Between the top of a vapour chimney and the jet cap above it, something must hold a passage open for oil vapour at about 300 °C in a vacuum pump. With the chimney's top face as datum, six 11 mm vapour holes lie on a 28 mm circle round a 6 mm tie rod, the face is flat out to 37 mm across, and the cap's flat underside comes down from above, pulled by the rod and an M6 nut, and by a spring of 115 N at the rod's lower end; the passage over the edge of the flat should have at least 1.5 times the 4.3 cm² of the jet's own gap. The stack grows towards a fixed cover as it heats, so extra height is unwelcome; 300 pieces a year.

The piece has to be high enough for the vapour, no higher, and small enough to leave the holes open. A plain ring does that, turned from aluminium 6061 bar and faced to length, because its height is the cap's height.

Vapour leaves over the edge of the flat, 37 mm across. To give 1.5 × 4.3 = 6.4 cm² there, the passage must be at least 640/(π × 37) = 5.5 mm high. I make it 6 mm.

The inner edges of the vapour holes lie 8.5 mm from the axis. An outside diameter of 16 mm stays 0.5 mm clear of them. The 6.6 mm bore slides easily over the 6 mm rod.

That leaves 167 mm² of metal under the nut's pull. 5 kN, from a firmly tightened M6, would press it with 30 MPa. That is little for cold 6061-T6, but too much here: after long service at 300 °C it yields at about 20 MPa, so the ring would creep and the nut slacken. The nut must therefore be tightened to 1 N·m only, which gives about 1/(0.2 × 0.006) = 830 N, or 5 MPa. Light tightening alone is no cure, because aluminium outgrows the steel rod. Between the cap and the nut lie the ring and the chimney's 2.5 mm top; heated by 280 °C, these 8.5 mm grow 8.5 × 280 × 0.000007 = 0.017 mm more than the rod. To stretch some 15 mm of rod, 20 mm² in section, by as much takes up to 180 000 × 20 × 0.017/15 = 4 kN, which adds up to 24 MPa. So the ring will settle, by about 0.02 mm at most, and the nut can be slack once the pump is cold. The passage can spare that height, and the spring still holds the cap down, and presses the ring with only 115/167 = 0.7 MPa.

The part in build123d (millimetres):

```python
"""Spacer."""

from build123d import *

SPACER_R = 8
SPACER_H = 6
ROD_HOLE_D = 6.6
HOLE_DEPTH = 10


def drills(holes):
    with BuildPart() as part:
        for d, place in holes:
            with Locations(place):
                Cylinder(d / 2, 2 * HOLE_DEPTH)
    return part.part


outer_r = SPACER_R
inner_r = ROD_HOLE_D / 2
length = SPACER_H
holes = ()

with BuildPart() as part:
    with BuildSketch():
        Circle(outer_r)
        Circle(inner_r, mode=Mode.SUBTRACT)
    extrude(amount=length)
    if holes:
        add(drills(holes), mode=Mode.SUBTRACT)

result = part.part
```
